- One quarter of the outer skin of a robot's conical lamp tower. White, wiped daily; 100 a year.
- Datum: tower's lower edge and axis; angles from the panel's middle, mm.
- Outside: radius 245 at the bottom, 1 in 10 smaller upward. Neighbouring panels meet it at ±45°; a light strip starts at height 1,236.
- Rings inside, with M4 threads: height 5.5 at 0° and ±42.6°; height 1,181 at 0° and ±41.9°.
- Lamps stand at 0° and ±45°, axes 28 under the surface. Each must shine out up to 45° to either side, from height 144 to 1,044.
- Reflector edges, 36 either side of each lamp and 8 behind the flat plane that touches the cone in front of it, can back a pushed panel.
- A sensor window, 43.2 × 37.2 with 5.6 corners, comes flush at 0°, height 1,209.
- Load: 100 N from a hand.
- Earth: the lamps run on 230 V, so the panel is earthed through bare metal where it is screwed to the rings.

In a flat sheet, an opening 56 mm wide would just show a lamp 28 mm deep up to 45° to the side. I make the slots 68 mm, which gives at least 50°, and run them from 52 to 1,143 mm. One stands in the middle and half a slot at each seam, so the seam shows only above and below the light.

The panel is 1.52 mm aluminium 5052: it rolls easily and the ultraviolet does not harm it. The outline is laser-cut and the sheet rolled to the cone first. The slots are milled afterwards, because a slotted sheet would bend sharply beside its openings in the rolls.

The bars between the slots narrow to about 34 mm at the top and give under a hand. They are stopped after 4 mm or less by the reflector edges, which lie just outside the slots' width, so I add no stiffeners. Corners of radius 22 spread the stress at the slots' ends.

The sensor's opening is 44 × 38 mm, 0.4 mm clear all round. White powder coat comes last, with the inside masked bare round all six screw holes, so that the rings earth the panel.

CAD program (FreeCAD, mm):

```python
"""Left rear panel."""

import math
import FreeCAD as App
import Part
from FreeCAD import Vector

SKIN_T = 1.52
CLEAR = {2: 2.4, 3: 3.4, 4: 4.5, 5: 5.5, 6: 6.6, 8: 9, 10: 11}
SIDES = (1, -1)  # left, right
CONE_R = 245
TAPER = 0.1
LEAN = math.degrees(math.atan(TAPER))
COS, SIN = math.cos(math.atan(TAPER)), math.sin(math.atan(TAPER))
PANEL_H, SEAM = 1236, 0.3
SLOT_W, SLOT_R, SLOT_Z = 68, 22, (52, 1143)
PANEL_SCREWS = ((5.5, 2.4), (1181, 3.1))  # height, and the bearing of a pair's screws from their seam
RADAR_WINDOW = (44, 38, 6)
RADAR_WINDOW_Z = 1209


def polar(r, bearing, z=0.0):
    return Vector(r * math.sin(math.radians(bearing)), -r * math.cos(math.radians(bearing)), z)


def turned(bearing):
    return App.Placement(Vector(0, 0, 0), App.Rotation(Vector(0, 0, 1), bearing))


def cone_r(z, depth=0.0):
    """Radius at that height of the cone that lies so deep under the tower's skin."""
    return CONE_R - TAPER * z - depth / COS


def on_cone(z, bearing=0.0, depth=0.0):
    """A place on that cone: z points out of it, y up its slope."""
    return turned(bearing) * App.Placement(
        Vector(0, -cone_r(z, depth), z), App.Rotation(Vector(1, 0, 0), 90 - LEAN)
    )


def profile(points, bearing):
    """A straight-sided section in the upright plane at that bearing; the points are radius and height."""
    corners = [polar(r, bearing, z) for r, z in points]
    return Part.Face(Part.makePolygon(corners + corners[:1]))


def rounded_window(width, height, radius, amount=12):
    """A block with rounded corners, centred on the origin, that reaches so far each way along z."""
    block = Part.makeBox(width, height, 2 * amount, Vector(-width / 2, -height / 2, -amount))
    upright = [e for e in block.Edges if abs(e.CenterOfMass.z) < amount / 2]
    return block.makeFillet(radius, upright)


def panel_screws(z, pair):
    """A quarter panel's three screws at one height: one in the middle, one beside each seam."""
    return [on_cone(z, b) for b in (pair - 45, 0, 45 - pair)]


SLOT_L = (SLOT_Z[1] - SLOT_Z[0]) / COS

outside = [(cone_r(z), z) for z in (SKIN_T * SIN, PANEL_H)]
inside = [(r - SKIN_T * COS, z - SKIN_T * SIN) for r, z in outside[::-1]]
panel = profile(outside + inside, -45).revolve(Vector(0, 0, 0), Vector(0, 0, 1), 90)

seam = Part.makeBox(SEAM, 3 * CONE_R, 3 * PANEL_H, Vector(-SEAM / 2, -1.5 * CONE_R, -1.5 * PANEL_H))
for s in SIDES:
    panel = panel.cut(seam.transformed(turned(s * 45).toMatrix()))

slot = rounded_window(SLOT_W, SLOT_L, SLOT_R)
for b in (-45, 0, 45):
    panel = panel.cut(slot.transformed(on_cone(sum(SLOT_Z) / 2, b).toMatrix()))

screw_hole = Part.makeCylinder(CLEAR[4] / 2, 4, Vector(0, 0, -3))
for row in PANEL_SCREWS:
    for place in panel_screws(*row):
        panel = panel.cut(screw_hole.transformed(place.toMatrix()))

radar_window = rounded_window(*RADAR_WINDOW)
panel = panel.cut(radar_window.transformed(on_cone(RADAR_WINDOW_Z).toMatrix()))

result = panel
Part.show(result)
```
